Two spare M8 sockets are wanted on the side of a control housing, on a plate of their own.

Take the lower socket's centre on the housing wall as datum; the upper one is 16 mm above it. Behind each is an 11 mm hole for the wires, with a 12 x 1.5 mm O-ring in a recess 15 mm across and 1.15 mm deep. The housing has M3 threads, 6.5 mm deep, at 8.5 mm below and 23.5 mm above the datum, each at 9.5 mm toward the back and 13 mm toward the front.

The sockets have an M10 x 0.75 thread 12 mm long and a 12 mm hexagon. Another connector begins 30 mm above the datum, and a block's top is 14 mm below it. The wall runs 24.5 mm forward and 21 mm back. Plugs are fitted by hand and leads get pulled. The place is dusty and splashed. 300 a year.

The plate must hold two fine threads and press evenly on two O-rings. I mill it from 6061 flat bar, 6.5 mm thick. That gives each socket 6.5 / 0.75 = 8.7 turns, and the rest of its thread runs into the hole behind. Thin sheet would give only a few turns to resist a pulled lead. The sockets go in with thread locker, which also seals their threads; without it, splashes could creep in along them, past the O-rings.

The back stays flat, since the rings have their recesses in the housing. It closes them from 1.5 to 1.15 mm, a squeeze of 23 percent.

At 40 x 30.5 mm the plate clears the connector above and the block below. Four M3 x 10 screws stand outside the rings, so their holes need no seal. Their button heads sit in counterbores 1 mm deep, which leaves 4.5 mm of screw in the housing. The outer edge has a 0.5 mm chamfer for the hands that fit the plugs, and the plate is anodised.

The model, in CadQuery:

```python
"""Right socket plate. X runs up the housing's wall and Y toward its front, and the plate's back is on z = 0. The datum, the lower socket's centre, is at (14, -26)."""

import cadquery as cq

LEAD_IN = 0.5
SIDE_Z = -26
PLATE_Y, PLATE_Z, PLATE_T, PLATE_R = (1.5, 41.5), (-39.5, -9), 6.5, 2
PLATE_SCREWS = [(y, z) for y in (5.5, 37.5) for z in (-35.5, -13)]
PLATE_SOCKETS = (14, 30)  # places along X
M8_SOCKET = (10, 0.75)  # size, pitch

# A socket plate lies with X along the housing's height and Y along its depth.
plate = (
    cq.Workplane("XY", origin=(PLATE_Y[0], PLATE_Z[0], 0))
    .box(PLATE_Y[1] - PLATE_Y[0], PLATE_Z[1] - PLATE_Z[0], PLATE_T, centered=False)
    .edges("|Z")
    .fillet(PLATE_R)
    .faces(">Z")
    .edges()
    .chamfer(LEAD_IN)
)

# screws
plate = (
    plate.faces(">Z")
    .workplane(origin=(0, 0, 0))
    .pushPoints(PLATE_SCREWS)
    .cboreHole(3.4, 6.2, 1)
)

# M8 sockets
plate = (
    plate.faces(">Z")
    .workplane(origin=(0, 0, 0))
    .pushPoints([(y, SIDE_Z) for y in PLATE_SOCKETS])
    .hole(M8_SOCKET[0])
)

result = plate
```
